Two of these walls carry each drawer box of a clothes chest on its slides. One shape must serve left and right.

Datum: centre of the outer face; x along the drawer, y up, z inward; mm.

- Length 404, height 140.
- Slide rail, 1.2 thick, on the outer face: 4 × 13 screws at x 0 and ±165, y 0.
- Box front and back, 12 thick, lie flush with the ends. Each carries a 6 thick tongue between x 190 and 196 (either end), full height, reaching to z 9.
- Drawer bottom, 6 thick: underside at y −60, edge at z 9.5.
- Worst load, a child on the open drawer: 170 N down, 205 ahead of the centre.
- Clothes touch the inside and the top edge.
- 15,000 a year.

The tongues must stop at z 9, so I take that from a routed surface. Each 6 mm deep dado in 15 mm plywood leaves a 9 mm web measured from the outer face. The box's width then depends on the router's setting, whatever the sheet's true thickness.

The dados are 6.2 mm wide, for glue, and leave a 6 mm lip at each end; plywood's crossed plies keep that short lip from splitting off. A 6.5 mm groove, also 6 mm deep, takes the drawer bottom.

Under the worst load the front slide screw carries about 170/3 + 170 × 205/330 = 162 N in shear. The 12.3 mm pilots leave 2.7 mm of wood, so no point comes through to the clothes.

Dados and pilots are symmetrical about mid-length, which makes one part fit both hands. The top edges are rounded to 1 mm and the wall is varnished, with its glue faces masked.

The model, in OpenSCAD:

```openscad
// Box side.

$fn = 96;

EDGE_R = 1;
FIT = 0.2;  // room for glue in a housing
TONGUE_T = 6;
SLOT_W = TONGUE_T + FIT;
SETBACK = 2;  // the wall runs this far past the slide at each end
SLIDE_L = 400;
SLIDE_T = 1.2;
SLIDE_DX = [35, 200, 365];
END_T = 12;
SIDE_T = 15;
BOX_H = 140;
BOX_L = SLIDE_L + 2 * SETBACK;
GROOVE_W = 6.5;  // for the bottom
GROOVE_D = 6;  // the corners' dados are as deep
WEB = SIDE_T - GROOVE_D;  // the ends' tongues bottom on this routed web, so the sheet's thickness doesn't alter the box's width
BASE_UP = 10;
PILOT = 2.8;
BOX_SCREW_L = 13;
TIP_ROOM = 0.5;  // under a screw in a blind hole
eps = 0.01;

function row(count, pitch, middle = 0) =
    [for (k = [0 : count - 1]) middle + (k - (count - 1) / 2) * pitch];

DADOS = row(2, BOX_L - 2 * (END_T - TONGUE_T) - SLOT_W);
BOX_PILOTS = [for (back = SLIDE_DX) [SETBACK + back - BOX_L / 2, 0]];
BOX_GROOVE = BASE_UP + GROOVE_W / 2 - BOX_H / 2;
BOX_PILOT_DEPTH = BOX_SCREW_L - SLIDE_T + TIP_ROOM;

// A grooved board, its outer face on z = 0 and its top edge toward +y.
module box_wall(length, thickness) {
    rotate([90, 0, 90])
        linear_extrude(length, center = true)
            difference() {
                hull() {
                    translate([-BOX_H / 2, 0])
                        square([BOX_H - EDGE_R, thickness]);
                    for (z = [EDGE_R, thickness - EDGE_R])
                        translate([BOX_H / 2 - EDGE_R, z])
                            circle(r = EDGE_R);
                }
                translate([BOX_GROOVE - GROOVE_W / 2, thickness - GROOVE_D])
                    square([GROOVE_W, GROOVE_D + eps]);
            }
}

module dados() {
    for (x = DADOS)
        translate([x - SLOT_W / 2, -BOX_H / 2 - eps, WEB])
            cube([SLOT_W, BOX_H + 2 * eps, GROOVE_D + eps]);
}

module pilots() {
    for (p = BOX_PILOTS)
        translate([p.x, p.y, -eps])
            cylinder(d = PILOT, h = BOX_PILOT_DEPTH + eps);
}

difference() {
    box_wall(BOX_L, SIDE_T);
    dados();
    pilots();
}
```
